Background: a barber chair's seat turns on a round steel column. To lock the turn, a cam on the pedal shaft must squeeze the column against its guides, through a loose piece between the two.

Measured from the column's axis:
- The column is 39.92 mm across, hard chromed, and also slides up and down past the piece.
- The piece sits in a 22 mm radial bore through the wall of the pump head's neck. The wall runs from 20 to about 28 mm.
- The cam is a steel cylinder 30 mm across and 25 mm long, lying crosswise. It should first touch the piece 30 mm out.
- Squeeze: about 4 kN, many times a day.
- The column must not be scored.
- Oil film and some hair dust are present.
- Needed: 1,200 a year.

The column is the expensive part, so the piece that rubs on it should be the softer one. I make it of phosphor bronze, turned to 21.9 mm so that it slides in the 22 mm bore, and 13 mm long.

One end is milled to a hollow of 20 mm radius, which spreads the squeeze over nearly the whole end. On roughly 375 mm² the 4 kN is about 11 MPa, where a flat end would touch along a single line. The hollow also stops the piece from turning in its bore while it is against the column.

In the middle 10 mm of bronze is left, which puts the flat back face 30 mm from the axis, where the cam expects it. That face stands about 2 mm proud of the neck, so the cam presses on bronze and not on the casting. Small chamfers ease its entry.

CAD program (FreeCAD, mm):

```python
"""Brake shoe. It slides in the head's neck, and the cam squeezes the ram (the seat's column) between it and the column's guides.

The origin is the middle of the flat back, 30 mm from the column's axis; z points to that axis, and y runs along the column.
"""

import FreeCAD as App
import Part
from FreeCAD import Vector

RAM_D = 40
SHAFT = (-45, 270)
CAM_D = 30
SHOE_D = 22

SHOE_BACK = SHAFT[0] + CAM_D / 2
SHOE_T, SHOE_L = -SHOE_BACK - (RAM_D - 0.08) / 2, 13

ram = Part.makeCylinder(
    RAM_D / 2,
    2 * SHOE_D,
    Vector(0, -SHOE_D, SHOE_T + RAM_D / 2),
    Vector(0, 1, 0),
)

shoe = Part.makeCylinder((SHOE_D - 0.1) / 2, SHOE_L)
rims = [e for e in shoe.Edges if isinstance(e.Curve, Part.Circle)]

result = shoe.makeChamfer(0.5, rims).cut(ram)
Part.show(result)
```
